Please design the mount for the waist motor of a bench robot. The motor hangs shaft up inside a closed base, and its heat has to leave through this mount.

Origin on the motor's axis, x along the belt. The 100 W motor has a 40 mm square flange, a 30 mm pilot 2.5 mm high, and two M4 threads on a 46 mm circle, at 45° and 225°. Two aluminium posts, 20 mm across with M4 screws through them, come down to the mount at (0, ±29). The driven shaft is 46.6 mm away along x, with a cable tube 20.4 mm across in it; the bush on the tube's end, level with the mount, is 23.4 mm across. The belt pulls with 70 N at peak, plus its tension, and needs 1.5 mm of adjustment each way. Yearly need: 1,000.

Heat decides the material. Aluminium 6061 conducts about three times as well as mild steel, so the plate is laser cut from 3 mm of it and left bare where it touches motor and posts.

A 42 mm square middle covers the motor's flange, and a 30.2 mm hole centres the pilot. Two 4.5 mm holes take the motor's screws. Ears run out to y ±39, level with the posts' outer edges. They are wide enough to keep each post's end covered over the whole adjustment, so the contact for heat doesn't shrink as the belt is tightened.

Slots for the M4 screws allow 1.5 mm each way along the belt. Towards the cable tube's bush, the plate's edge stays over 12 mm away even at the end of the slots.

CAD program (build123d, mm):

```python
"""J1 motor plate."""

import math
from collections import namedtuple
from build123d import *

def corners(*points):
    """The outline of a polygon (u, v, corner radius)."""
    circles = []
    for k, (u, v, r) in enumerate(points):
        here = Vector(u, v)
        back, ahead = ((Vector(*p[:2]) - here).normalized() for p in (points[k - 1], points[(k + 1) % len(points)]))
        turn = ahead.cross(back).Z
        centre = here + (back + ahead) * (r / abs(turn))
        circles.append((centre.X, centre.Y, math.copysign(r, turn)))
    return circles


def both_sides(*right):
    """A symmetric polygon from its right half, listed upward."""
    return corners(*right, *[(-u, v, r) for u, v, r in reversed(right)])


def ring_of(count, diameter, start=0, about=(0, 0)):
    turns = [math.radians(start + 360 * k / count) for k in range(count)]
    return [(about[0] + diameter / 2 * math.cos(a), about[1] + diameter / 2 * math.sin(a)) for a in turns]


def pitch_radius(teeth):
    return teeth * BELT_PITCH / math.tau


def centres(stage):
    """The centre distance at which a stage's belt is taut."""
    free = BELT_PITCH * (stage.belt - (stage.driver + stage.driven) / 2)
    return (free + math.sqrt(free ** 2 - 8 * (pitch_radius(stage.driven) - pitch_radius(stage.driver)) ** 2)) / 4


def leg(slant, other):
    return math.sqrt(slant ** 2 - other ** 2)


def polar(radius, angle):
    return ring_of(1, 2 * radius, angle)[0]


def sector(size):
    """The outline of a piece of a ring about the origin, between two radii and two angles."""
    def corner(radius, angle, way):
        return (*polar(radius + 0.005, angle + way * math.degrees(math.asin(size.corner / radius))), size.corner)
    near, far = size.inner + size.corner, size.outer - size.corner
    return [corner(near, size.start, 1), corner(far, size.start, 1), (0, 0, size.outer),
            corner(far, size.end, -1), corner(near, size.end, -1), (0, 0, -size.inner)]


ELBOW_OFFSET = 50
AXIS = [(0, 0)]
LEAD_IN = 0.5
THREAD_PITCH = {2.5: 0.45, 3: 0.5, 4: 0.7, 5: 0.8}
CLEARANCE = {2.5: 2.9, 3: 3.4, 4: 4.5, 5: 5.5, 8: 9}
BELT_PITCH = 3
Stage = namedtuple("Stage", "driver driven belt width gear")
STAGE = {"J1": Stage(24, 48, 68, 9, 50), "J2": Stage(24, 48, 118, 9, 80), "J3": Stage(24, 30, 116, 9, 80),
         "J4": Stage(24, 30, 52, 6, 50), "J5": Stage(16, 20, 74, 4, 50), "J6": Stage(16, 16, 98, 4, 50)}
Frame = namedtuple("Frame", "side pilot pcd screw shaft reach plate ear brake")
BIG, SMALL = Frame(40, 30, 46, 4, 8, 19.5, 3, 29, 30), Frame(28, 20, 33, 2.5, 5, 12, 2, 23, 12)
TENSION = 1.5
J4_MOTOR = (-leg(centres(STAGE["J4"]), 19), ELBOW_OFFSET + 19)
J4_POSTS = [(16.5, ELBOW_OFFSET + 26.5), (-30, ELBOW_OFFSET - 8)]


def spot(axis, u, v, w):
    return Vector({"X": (w, u, v), "Y": (u, w, v), "Z": (u, v, w)}[axis])


def seat(axis, point, level, way=1, across=(1, 0)):
    """A place on a face square to the axis; its z points that way along the axis."""
    return Plane(spot(axis, *point, level), x_dir=spot(axis, *across, 0), z_dir=spot(axis, 0, 0, way)).location


def arcs(circles, grow=0):
    """Start, middle, end and signed radius of each arc of an outline."""
    normals = []
    for (u0, v0, r0), (u1, v1, r1) in zip(circles, circles[1:] + circles[:1]):
        normals.append(math.atan2(v1 - v0, u1 - u0) - math.acos((r0 - r1) / math.hypot(u1 - u0, v1 - v0)))
    found = []
    for k, (u, v, r) in enumerate(circles):
        start = normals[k - 1]
        sweep = (normals[k] - start) % math.tau - (r < 0) * math.tau
        found.append((*[(u + (r + grow) * math.cos(start + f * sweep), v + (r + grow) * math.sin(start + f * sweep)) for f in (0, 0.5, 1)],
                      r + grow))
    return found


def sketch(axis, circles, level, grow=0):
    """An outline as a face square to the axis."""
    if len(circles) == 1:
        return Face(Wire.make_circle(circles[0][2] + grow, Plane(seat(axis, circles[0][:2], level))))
    bows, edges = arcs(circles, grow), []
    for bow, following in zip(bows, bows[1:] + bows[:1]):
        edges.append(Edge.make_three_point_arc(*[spot(axis, *p, level) for p in bow[:3]]))
        edges.append(Edge.make_line(spot(axis, *bow[2], level), spot(axis, *following[0], level)))
    return Face(Wire(edges))


def pad(axis, circles, start, end, draft=0, grow=0, mode=Mode.ADD):
    """Extrudes an outline between two levels; with draft it narrows toward the end."""
    if draft:
        narrow = grow - abs(end - start) * math.tan(math.radians(draft))
        return loft([sketch(axis, circles, start, grow), sketch(axis, circles, end, narrow)], ruled=True, mode=mode)
    return extrude(sketch(axis, circles, start, grow), abs(end - start), dir=spot(axis, 0, 0, end - start).normalized(), mode=mode)


def flat_face(axis, points, level=0):
    return Face(Wire.make_polygon([spot(axis, u, v, level) for u, v in points]))


def machine(cuts, frame=Location()):
    for cut in cuts:
        way, depth, r = math.copysign(1, cut.top - cut.bottom), abs(cut.top - cut.bottom), cut.d / 2
        if cut.kind == "face":
            pad(cut.axis, [(0, 0, 500)], cut.top + 10 * way, cut.bottom, mode=Mode.SUBTRACT)
        elif cut.kind == "pocket":
            pad(cut.axis, cut.where, cut.top, cut.bottom, mode=Mode.SUBTRACT)
        elif cut.kind == "groove":
            pad(cut.axis, sector(cut.where), cut.top, cut.bottom, mode=Mode.SUBTRACT)
        else:
            wall = [(r + LEAD_IN, 0), (r, -LEAD_IN), (r, -depth)] if cut.kind == "bore" else [(r, 0), (r, -depth)]
            if cut.kind == "tap":
                pitch = THREAD_PITCH[cut.d]
                wall += [(r - pitch / 2, -depth), (r - pitch / 2, -depth - 2 * pitch)]
            tool = Solid.revolve(flat_face("Y", [(0, 0), *wall, (0, wall[-1][1])]), 360, Axis.Z)
            with Locations(*[frame * seat(cut.axis, p, cut.top, way, (0.6, 0.8)) for p in cut.where]):
                add(tool, mode=Mode.SUBTRACT)


def shifted(points, by):
    return [(u + by[0], v + by[1]) for u, v in points]


def ears(frame, motor):
    return shifted([(0, -frame.ear), (0, frame.ear)], motor)


Plate = namedtuple("Plate", "axis outline openings start end cuts", defaults=((),))


def holes(points, d):
    return [[(u, v, d / 2)] for u, v in points]


def motor_plate(frame, outline, slots, along):
    """A plate about the motor's axis that slides in its slots to tension the belt."""
    du, dv = (TENSION * a for a in along)
    r = CLEARANCE[4 if frame is BIG else 3] / 2
    return Plate("Z", outline, [*holes(AXIS, frame.pilot + 0.2), *holes(ring_of(2, frame.pcd, 45), CLEARANCE[frame.screw]),
                                *[[(u - du, v - dv, r), (u + du, v + dv, r)] for u, v in slots]], 0, frame.plate)


J4_SLOTS = shifted(J4_POSTS, (-J4_MOTOR[0], -J4_MOTOR[1]))
MOTOR_PLATE = {
    "J1 motor plate": motor_plate(BIG, both_sides((12, -39, 6), (21, -21, 3), (21, 21, 3), (12, 39, 6)), ears(BIG, (0, 0)), (1, 0)),
    "Arm motor plate": motor_plate(BIG, both_sides((7, -36, 4), (21, -21, 3), (21, 21, 3), (7, 36, 4)), ears(BIG, (0, 0)), (0, 1)),
    "J4 motor plate": motor_plate(BIG, corners((-21, -21, 3), (-6, -34, 4), (11, -34, 4), (20, -24, 3), (20, -12, 4), (32, 0, 4), (55.5, 0, 3),
                                               (55.5, 15, 3), (21, 21, 3), (-21, 21, 3)), J4_SLOTS, (1, 0)),
    "Wrist motor plate": motor_plate(SMALL, both_sides((7, -28, 3), (16, -16, 3), (16, 16, 3), (7, 28, 3)), ears(SMALL, (0, 0)), (1, 0))}
shape = MOTOR_PLATE["J1 motor plate"]

with BuildPart() as sheet:
    pad(shape.axis, shape.outline, shape.start, shape.end)
    for opening in shape.openings:
        pad(shape.axis, opening, shape.start, shape.end, mode=Mode.SUBTRACT)
    machine(shape.cuts)

result = sheet.part
```
